Each track of a small mower is driven by a worm gearbox, which needs a fixed plate to hang on and to hold its torque, 183 N·m at peak. From the output axis, with x forward and z up: the gearbox has an 80 mm centring spigot, 3 mm high, and eight M8 threads on a 95 mm circle, of which the four at the quarter points are used. The frame offers two places to weld to, the underside of a sheet-metal tray at z 74, flat from x -54 to 165, and the rear face of a 40 mm square tube at x 125, between z -54 and -14. The plate will be painted and sees rain and mud. Make 400 a year.

Torque reaches the plate through four screws at 47.5 mm radius: 183 / (4 x 0.0475) = 963 N each, a light load for 6 mm S235. The same thickness is twice the spigot's height, so the spigot seats fully.

The outline is a 60 mm radius round the gearbox, carried forward to the tube and up to the tray. Two welded edges at right angles hold the plate against twisting in its own plane.

The centre hole is 80.3 mm, so it locates the gearbox and leaves the screws only the torque. It must be plugged when the part is coated. The 9 mm screw holes leave only 2.9 mm of metal beside it, so they are drilled after laser cutting and not burnt so close to the edge.

The part in FreeCAD (millimetres):

```python
"""Gearbox plate. Between the tray and the square tube; it pilots the gearbox's spigot. Drawn flat about the output axis, which is also the sprocket's: X is forward, Y is up (the frame's z) and Z runs through the thickness, from its middle."""

import math
import FreeCAD as App
import Part
from FreeCAD import Vector

FRAME_REAR = -465
LOW_TUBE = (40, 40, 2.5, 5)  # the square tube: width, height, wall, corner radius
CLEAR = {3: 3.4, 4: 4.5, 5: 5.5, 6: 6.6, 8: 9, 10: 11, 12: 13, 16: 17}  # holes for bolts
SPROCKET = (-630, 186)
REDUCER_SPIGOT = 80
REDUCER_PCD = 95
DRIVE_PLATE_T = 6
PILOT_HOLE = REDUCER_SPIGOT + 0.3
TRAY_Z = 260


def polar(r, angle, centre=(0, 0)):
    return Vector(centre[0] + r * math.cos(math.radians(angle)), centre[1] + r * math.sin(math.radians(angle)), 0)


def bolt_circle(pcd, centre=(0, 0), start=45):
    return [polar(pcd / 2, start + 90 * k, centre) for k in range(4)]


def wrap_angles(wheels):
    """Where a band that runs anticlockwise round (x, y, radius) wheels meets and leaves each."""
    normals = [math.degrees(math.atan2(b[1] - a[1], b[0] - a[0]) - math.acos((a[2] - b[2]) / math.dist(a[:2], b[:2]))) for a, b in zip(wheels, wheels[1:] + wheels[:1])]
    return [(on, on + (off - on) % 360) for on, off in zip(normals[-1:] + normals[:-1], normals)]


def wrap(wheels):
    """The face inside such a band; a wheel of radius 0 is a corner."""
    edges = []
    for k, ((x, y, r), (on, off)) in enumerate(zip(wheels, wrap_angles(wheels))):
        edges.append(Part.LineSegment(polar(wheels[k - 1][2], on, wheels[k - 1]), polar(r, on, (x, y))).toShape())
        if r:
            edges.append(Part.Arc(*[polar(r, angle, (x, y)) for angle in (on, (on + off) / 2, off)]).toShape())
    return Part.Face(Part.Wire(edges))


LOW_TUBE_REAR = FRAME_REAR - LOW_TUBE[0]


def make_plate(face, t, *holes):
    """A flat piece about its middle plane; each set of holes is (diameter, places)."""
    plate = face.translated(Vector(0, 0, -t / 2)).extrude(Vector(0, 0, t))
    for d, places in holes:
        for x, y, _ in places:
            plate = plate.cut(Part.makeCylinder(d / 2, 2 * t, Vector(x, y, -t)))
    return plate


front, top = LOW_TUBE_REAR - SPROCKET[0], TRAY_Z - SPROCKET[1]
face = wrap([(0, 0, 60), (front, -54, 0), (front, top, 0), (-54, top, 0)])

result = make_plate(face, DRIVE_PLATE_T, (PILOT_HOLE, [Vector(0, 0, 0)]), (CLEAR[8], bolt_circle(REDUCER_PCD, start=0)))
Part.show(result)
```
